Needed: the plate at the top of a clay extruder's barrel. Datum: barrel axis and barrel top; x toward the door.

- Barrel: 120 outside. It slides out toward the door for refilling, held in work by a removable bar underneath, two M5 at x = 69, y = ±80.
- Piston: 109.6 across, parked 4 above the barrel.
- Four guide rods, 19.94 thick, stand at x = ±46, y = ±71, lower ends at +27. M12 tie rods continue below them; each line carries 4 kN.
- Back beam: face at x = -85, two M8 screws at y = ±30, height +10.
- Side covers: 216 apart, M5 screws at x = -70 and 25, heights 0 and +20.
- Limit sensor M12 x 1 at y = 78; its lead passes behind the barrel.
- Door: inner face x = 85.5, held by a 12 mm magnet at y = -68.

Wet clay; 1,500 a year.

This plate ties barrel, rods, beam and covers together, so position matters more than strength. It is milled from 6061-T6, which resists wet clay and is quick to cut.

The underside has a slot 120.4 mm wide and 11 deep, open toward the door. The barrel slides in with 0.4 mm of play and 1 mm above it. A 112 mm bore goes on through the plate, so the piston can park above the barrel and let it out.

The thickness is 40 mm, of which 29 remain over the slot. The edges have room for M8 threads behind and two rows of M5 at the sides.

Each guide rod stands in a 20 mm seat, 3 deep, which locates it. A 13.5 mm hole under it passes the tie rod, so the 4 kN runs straight through without bending the plate. Threads for bar and sensor, a 10 mm hole for the lead and a pocket for the magnet complete it.

The part in CadQuery (millimetres):

```python
"""Barrel plate. The origin lies on the barrel's axis, 160 below the barrel's top; x points toward the door and z up."""

import math
import cadquery as cq


def corners(length, width, x=0, y=0):
    return tuple((x + i * length / 2, y + j * width / 2) for i, j in ((1, 1), (-1, 1), (-1, -1), (1, -1)))


DRILL_POINT = 140
PITCH = {3: 0.5, 4: 0.7, 5: 0.8, 6: 1, 8: 1.25, 10: 1.5, 12: 1.75, 16: 2, 20: 2.5, 24: 3}  # ISO 261 coarse
TAP_DRILL = {3: 2.5, 4: 3.3, 5: 4.2, 6: 5, 8: 6.8, 10: 8.5, 12: 10.2, 16: 14, 20: 17.5, 24: 21}
CLEAR = {3: 3.4, 4: 4.5, 5: 5.5, 6: 6.6, 8: 9, 10: 11, 12: 13.5, 16: 17.5, 20: 22, 24: 26}  # ISO 273 medium
ADAPTER_LENGTH = 70
SPINE_DEPTH = 40
SPINE_FRONT = ADAPTER_LENGTH + SPINE_DEPTH
RAM_X = 195
COVER = 1.5
COVER_HALF = 109.5
COVER_FRONT = 282
PLATE_BACK = SPINE_FRONT - RAM_X
PLATE_OUTLINE = ((PLATE_BACK, -108), (40, -108), (78, -84), (78, 84), (40, 108), (PLATE_BACK, 108))
TIE_SPOTS = corners(92, 142)
BARREL_PLATE_Z = (150, 190)
PLATE_SCREW_Y, COVER_SCREW_X = 30, (-70, 25)
BARREL_BORE = 110
BARREL_D = 120
BARREL_TOP = 160
GATE_X = 69
GATE_SPOTS = ((GATE_X, 80), (GATE_X, -80))
GUIDE_D = 20
SENSOR_SPOT = ((0, 78),)
GUIDE_SEAT = 3
MAGNET_LENGTH = 20
PLATE_FRONT = PLATE_OUTLINE[3][0]


def tapped(face, spots, d, depth):
    """Blind threads that go into a face. The drill goes three pitches further and ends in its point."""
    r = TAP_DRILL[d] / 2
    end = depth + 3 * PITCH[d]
    point = r / math.tan(math.radians(DRILL_POINT / 2))
    tool = (
        cq.Workplane("XZ")
        .polyline([(0, 0), (d / 2, 0), (d / 2, -depth), (r, -depth), (r, -end), (0, -end - point)])
        .close()
        .revolve(360, (0, 0), (0, 1))
        .val()
    )
    return cq.Workplane(face).pushPoints(spots).eachpoint(lambda loc: tool.moved(loc), useLocalCoordinates=True)


bottom, top = BARREL_PLATE_Z
thick = top - bottom
middle = (bottom + top) / 2

plate = (
    cq.Workplane("XY", origin=(0, 0, bottom))
    .polyline(PLATE_OUTLINE)
    .close()
    .extrude(thick)
    .edges("|Z")
    .fillet(6)
)

# Holes along the ram, with the guides' seats on top.
plate = (
    plate.faces(">Z")
    .workplane(origin=(0, 0, top))
    .pushPoints(TIE_SPOTS)
    .cboreHole(CLEAR[12], GUIDE_D, GUIDE_SEAT)
    .faces(">Z")
    .edges("%CIRCLE")
    .edges(cq.selectors.RadiusNthSelector(-1))
    .chamfer(0.5)
)
plate = (
    plate.faces(">Z")
    .workplane(origin=(0, 0, top))
    .pushPoints([(0, 0)])
    .hole(BARREL_BORE + 2)
    .faces(">Z")
    .workplane(origin=(0, 0, top))
    .pushPoints(SENSOR_SPOT)
    .hole(12)
    .faces(">Z")
    .workplane(origin=(0, 0, top))
    .pushPoints([(-74, 0)])
    .hole(10)
)

# The barrel's slot is open toward the door.
slot_width = BARREL_D + 0.4
plate = plate.cut(
    cq.Workplane("XY", origin=(PLATE_FRONT / 2, 0, bottom))
    .slot2D(PLATE_FRONT + slot_width, slot_width)
    .extrude(BARREL_TOP + 1 - bottom)
)

# Gate threads and the magnet's hole.
plate = plate.cut(tapped(cq.Plane((0, 0, bottom), (1, 0, 0), (0, 0, -1)), GATE_SPOTS, 5, 12))
plate = plate.cut(
    cq.Workplane("YZ", origin=(PLATE_FRONT, -68, top - 14))
    .circle(12.1 / 2)
    .extrude(-(RAM_X + PLATE_FRONT + MAGNET_LENGTH + COVER - COVER_FRONT))
)

# Threads for the spine behind and for the covers at both sides.
plate = plate.cut(
    tapped(cq.Plane((PLATE_BACK, 0, middle), (0, 1, 0), (-1, 0, 0)), ((PLATE_SCREW_Y, 0), (-PLATE_SCREW_Y, 0)), 8, 18)
)
cover_spots = [(x, z) for x in COVER_SCREW_X for z in (thick / 2 - 10, 10 - thick / 2)]
for side in (1, -1):
    face = cq.Plane((0, side * (COVER_HALF - COVER), middle), (1, 0, 0), (0, side, 0))
    plate = plate.cut(tapped(face, cover_spots, 5, 10))

result = plate
```
